Needed: a wheel that pulls the bead chain of a roller blind, 100,000 a year. Users change it by hand.

- Chain: 4.5 beads at 9 pitch on a 1.5 cord, wrapped round half the wheel. Pull 117 N in either direction, at 1.35 N m.
- Shaft: steel, 5.97 across, 4.5 over its flat. The flat runs 13.1 from the tip.
- All distances from the shaft's tip, in mm: middle of the chain at 4.4; a cover 0.25 beyond the tip; the pocket's wall at 9.6. Past that wall, a round space 10.6 across surrounds the shaft up to 13.1. Just behind it sits the shaft's bush, soaked in synthetic oil.
- Radial room in the pocket: 15.6, but 15.0 at the cover's two upper catches.
- Indoors, up to 40 °C.

117 N at 1.35 N m means a radius near 11.5. Eight beads at 9 pitch make a 72 mm circle, radius 11.46.

Two cheeks, 29 across, hold the chain sideways. Eight ribs on each cheek reach toward the middle and push the beads, and the gap between opposite ribs lets the cord through. The drum is 18.5 across, so the beads rest on it.

The D-bore decides the material. The hub is 13 long, running on into the space behind the pocket wall, so about 12.4 of the flat bears. Edge pressure is 3 × 1,350 / (2.58² × 12.4) = 49 MPa. ABS would yield; polycarbonate carries it without a metal insert. The bush's synthetic oil leaves it unharmed; many other oils would crack it. The bore's flat has no draft, since draft would leave only one end bearing.

It is injection moulded, and four slides form the groove. Four spokes and a thin web join hub and drum without thick sections.

The part in build123d (millimetres):

```python
"""Disc wheel. Z = 0 is the middle of the chain, 4.4 from the shaft's tip; +Z runs toward the pocket's wall."""

from math import pi, radians, tan
from build123d import *

DRAFT = 0.6  # degrees
SLOPE = tan(radians(DRAFT))
SHAFT_D = 6
SHAFT_FLAT = 4.5
BEAD_PITCH = 9
DISC_GRIPS = 8
CHAIN_R = DISC_GRIPS * BEAD_PITCH / (2 * pi)
WHEEL_D, WHEEL_W, DRUM_D, DRUM_BORE, HUB_D = 29, 9, 18.5, 15, 10
CHEEK_T = 1.3
CHEEK_CONE = 0.15
WEB_T = 2
SPOKES = 4
SPOKE_T = 1.8
GRIP_T = 1.4
GRIP_Z = 0.5
HUB_OUT, HUB_LEAD, HUB_EDGE = 4, 0.3, 0.25  # the hub runs on behind the pocket's wall, so that 12.4 of the shaft's flat bear


def level(z):
    return Plane.XY.offset(z)


def slab(x0, x1, y0, y1, root, tip, draft=DRAFT):
    """A rib, pad or pocket that narrows from its root level to its tip level."""
    with BuildPart() as part:
        with BuildSketch(level(root)):
            with Locations(((x0 + x1) / 2, (y0 + y1) / 2)):
                Rectangle(abs(x1 - x0), abs(y1 - y0))
        extrude(amount=tip - root, taper=draft)
    return part.part


def post(d, root, tip):
    """A round boss or cored hole about Z, d across at its root."""
    with BuildPart() as part:
        with BuildSketch(Plane.XZ):
            Polygon((0, root), (d / 2, root), (d / 2 - abs(tip - root) * SLOPE, tip), (0, tip), align=None)
        revolve(axis=Axis.Z)
    return part.part


def d_outline(d, across):
    """A round with a flat toward +Y."""
    with BuildSketch() as sketch:
        Circle(d / 2)
        with Locations((0, across - d / 2)):
            Rectangle(d, d, align=(Align.CENTER, Align.MIN), mode=Mode.SUBTRACT)
    return sketch.sketch


def wheel_hub():
    """Hub, web and spokes inside a wheel's drum, with the D-bore for the 6 mm shaft. Only the bore's round has draft, so that its flat bears from end to end."""
    half = WHEEL_W / 2
    ends = ((-1, half), (1, half + HUB_OUT))
    with BuildPart() as hub:
        add([post(HUB_D, 0, way * end) for way, end in ends])
        rims = hub.edges().filter_by(GeomType.CIRCLE).sort_by(Axis.Z)
        chamfer([rims[0], rims[-1]], HUB_EDGE)
        with PolarLocations(0, SPOKES, 45):
            for way in (-1, 1):
                add(slab(0, DRUM_BORE / 2 + 0.3, -SPOKE_T / 2, SPOKE_T / 2, 0, way * (half - 0.3)))
        Cylinder(DRUM_BORE / 2 + 0.3, WEB_T)
        with BuildPart(mode=Mode.SUBTRACT):
            add([post(SHAFT_D + 2 * end * SLOPE, way * end, 0) for way, end in ends])
            add(slab(-HUB_D, HUB_D, SHAFT_FLAT - SHAFT_D / 2 + 0.02, HUB_D, -WHEEL_W, WHEEL_W, 0), mode=Mode.SUBTRACT)
        for way, end in ends:
            extrude(level(way * end) * d_outline(SHAFT_D + 2 * HUB_LEAD, SHAFT_FLAT + 2 * HUB_LEAD), amount=-way * 2 * HUB_LEAD, taper=45, mode=Mode.SUBTRACT)
    return hub.part


def drum_room():
    with BuildPart() as room:
        add([post(DRUM_BORE, way * WHEEL_W / 2, 0) for way in (-1, 1)])
    return room.part


def grip(z, reach, root_t):
    """A curved rib on +X, under a cheek whose inner face is at z; it thins toward its crest and its tip."""
    way, drum, tip = z / abs(z), DRUM_D / 2 - 0.3, WHEEL_D / 2 - reach
    with BuildPart() as rib:
        with BuildSketch(Plane.XZ):
            with BuildLine():
                Polyline((tip, z), (tip, z + way * 0.3), (drum, z + way * 0.3), (drum, way * GRIP_Z))
                ThreePointArc((drum, way * GRIP_Z), (CHAIN_R, way * (GRIP_Z + 0.25)), (tip, z))
            make_face()
        extrude(amount=root_t, both=True)
        with BuildSketch(level(z + way * 0.3)):
            Polygon((drum - 1, -root_t / 2), (tip + 1, -GRIP_T / 2), (tip + 1, GRIP_T / 2), (drum - 1, root_t / 2), align=None)
        extrude(amount=-z, taper=DRAFT, mode=Mode.INTERSECT)
    return rib.part


def spool():
    """Drum and two round cheeks, coned inside."""
    half, drum, rim = WHEEL_W / 2, DRUM_D / 2, WHEEL_D / 2
    with BuildPart() as part:
        with BuildSketch(Plane.XZ):
            Polygon((0, 0), (drum, 0), (drum, half - CHEEK_T - CHEEK_CONE), (rim, half - CHEEK_T), (rim, half), (0, half), align=None)
            mirror(about=Plane.XZ)
        revolve(axis=Axis.Z)
        add(drum_room(), mode=Mode.SUBTRACT)
    return part.part


with BuildPart() as wheel:
    add(spool())
    chamfer([e for e in wheel.edges().filter_by(GeomType.CIRCLE) if e.radius > WHEEL_D / 2 - 0.1 and abs(e.center().Z) > WHEEL_W / 2 - 0.1], 0.3)
    with PolarLocations(0, DISC_GRIPS):
        for way in (-1, 1):
            add(grip(way * (WHEEL_W / 2 - CHEEK_T), 0.8, 2.6))
    add(wheel_hub())

result = wheel.part
```
